The fixed stand of a radiotherapy machine has a side wall on each side, which holds the upright plate that carries the gantry's bearing. Depths run from the stand's front, heights from the floor.

- Gantry load: 31 kN acting 1 m ahead of the bearing, shared by two walls.
- The bearing's centre is 1,330 mm high. Its plate meets the wall at 99 to 124 mm deep, with stiffeners at 989 and 1,671 mm high.
- The wall stands on a foot plate whose top is 19 mm high. A shelf meets it at 760 mm.
- Fitters reach the units inside through the wall.
- Cover screws M5: 38, 90, 810 and 862 mm deep at heights of 200, 950 and 1,700 mm; 60, 380, 520 and 840 mm deep at 60 mm high. The roof's are at 150 and 750 mm.
- Cover switches M12 x 1: 1,300 mm high, 38, 180 and 862 mm deep.
- The covers allow 900 mm of depth and 1,798.5 mm of height.

The wall must be stiff fore and aft, yet open enough to work through. A 12.7 mm plate of mild steel S235, 870 mm deep, is laser cut into a frame with a diagonal.

Each wall takes 15.5 kN m. Between the stiffeners, 682 mm apart, that is a pull of 23 kN at the top. The diagonal runs from the top front to the rear post, so the tipping gantry stretches it. If it takes the whole pull, it carries 44 kN in 77 by 12.7 mm, or 45 MPa.

Two triangular windows lie beside the diagonal, and a rectangular one of 510 by 510 mm is below the shelf. A solid band stays between them for the shelf's weld. Window corners are rounded by 25 and 60 mm.

Cover and switch holes are made in a jig, and two M5 threads in the top edge hold the roof. One pattern serves both sides.

CAD program (build123d, mm):

```python
"""Stand wall. x runs rearward from the middle of the stand's depth, 450 behind its front; y is the height above the floor."""

from build123d import *

def grid(xs, ys):
    return [(x, y) for x in xs for y in ys]


def pairs(x, *ys):
    return grid((-x, x), ys)


SHEET = 1.52
P13 = 12.7
P19 = 19.05
PITCH = {3: 0.5, 4: 0.7, 5: 0.8, 6: 1, 8: 1.25, 10: 1.5, 12: 1.75, 16: 2, 20: 2.5, 24: 3}  # ISO 261
STAND_FRONT = 1360
PLINTH_H = 120
STAND_BACK = 2260
STAND_H = 1800
FRAME_HALF_L = (STAND_BACK - STAND_FRONT) / 2 - 15
SHELF_Z = 760
PANEL_SCREW_Z, RETURN_SCREW, SIDE_SCREW, PLINTH_SCREWS, ROOF_SCREW = (200, 950, 1700), 38, 360, (60, 380), 300
SWITCH_Y = (-412, -270, 412)
SWITCH_Z = 1300
CUT = Mode.SUBTRACT


def rear(points, y):
    return [Pos(x, y, z) * Rot(-90, 0, 0) for x, z in points]


def patch(x0, x1, y0, y1, radius=0, mode=Mode.ADD):
    with Locations(((x0 + x1) / 2, (y0 + y1) / 2)):
        RectangleRounded(x1 - x0, y1 - y0, radius, mode=mode) if radius else Rectangle(x1 - x0, y1 - y0, mode=mode)


def outline(*points, mode=Mode.ADD):
    turning = sum(a[0] * b[1] - a[1] * b[0] for a, b in zip(points, points[1:] + points[:1]))
    Polygon(*(points if turning > 0 else points[::-1]), align=None, mode=mode)


def holes(points, d):
    with Locations(*points):
        Circle(d / 2, mode=CUT)


def turned(*points):
    """A half section (radius, z) to revolve about z; a third number rounds that corner."""
    with BuildSketch(Plane.XZ) as half:
        outline(*(p[:2] for p in points))
        for r, z, radius in (p for p in points if len(p) == 3):
            fillet(half.vertices().sort_by_distance((r, z, 0))[0], radius)
    return half.sketch


def bore_with(seats, *points):
    with BuildPart() as tool:
        revolve(turned(*points), Axis.Z)
    with Locations(*seats):
        add(tool.part, mode=CUT)


def tap(seats, d, deep):
    """Blind threads; the core hole runs three pitches further and ends in the drill's point."""
    core, end = round(d - PITCH[d], 1) / 2, deep + 3 * PITCH[d]
    bore_with(seats, (0, 0), (d / 2, 0), (d / 2, -deep), (core, -deep), (core, -end), (0, -end - 0.6 * core))


def stand_side_screws():
    """The screws of doors, back, side panels and plinth on one side of the stand, measured from its middle."""
    half = (STAND_BACK - STAND_FRONT) / 2
    return pairs(half - RETURN_SCREW, *PANEL_SCREW_Z) + pairs(SIDE_SCREW, *PANEL_SCREW_Z) + [p for y in PLINTH_SCREWS for p in pairs(half - y, PLINTH_H / 2)]


near, far, low, high = -190, 320, SHELF_Z + 70, STAND_H - 130
with BuildPart() as part:
    with BuildSketch(mode=Mode.PRIVATE) as windows:  # the brace between them ties the bearing's top to the rear post
        outline((near, low), (far - 45, low), (near, high - 75))
        outline((far, high), (near + 45, high), (far, low + 75))
        fillet(windows.vertices(), 25)
    with BuildSketch():
        patch(-FRAME_HALF_L, FRAME_HALF_L, P19, STAND_H - SHEET)
        patch(near, far, 170, SHELF_Z - 80, 60, CUT)
        add(windows.sketch, mode=CUT)
        holes(stand_side_screws(), 5)
        holes(grid(SWITCH_Y, [SWITCH_Z]), 12)
    extrude(amount=P13)
    tap(rear(pairs(ROOF_SCREW, P13 / 2), STAND_H - SHEET), 5, 14)

result = part.part
```
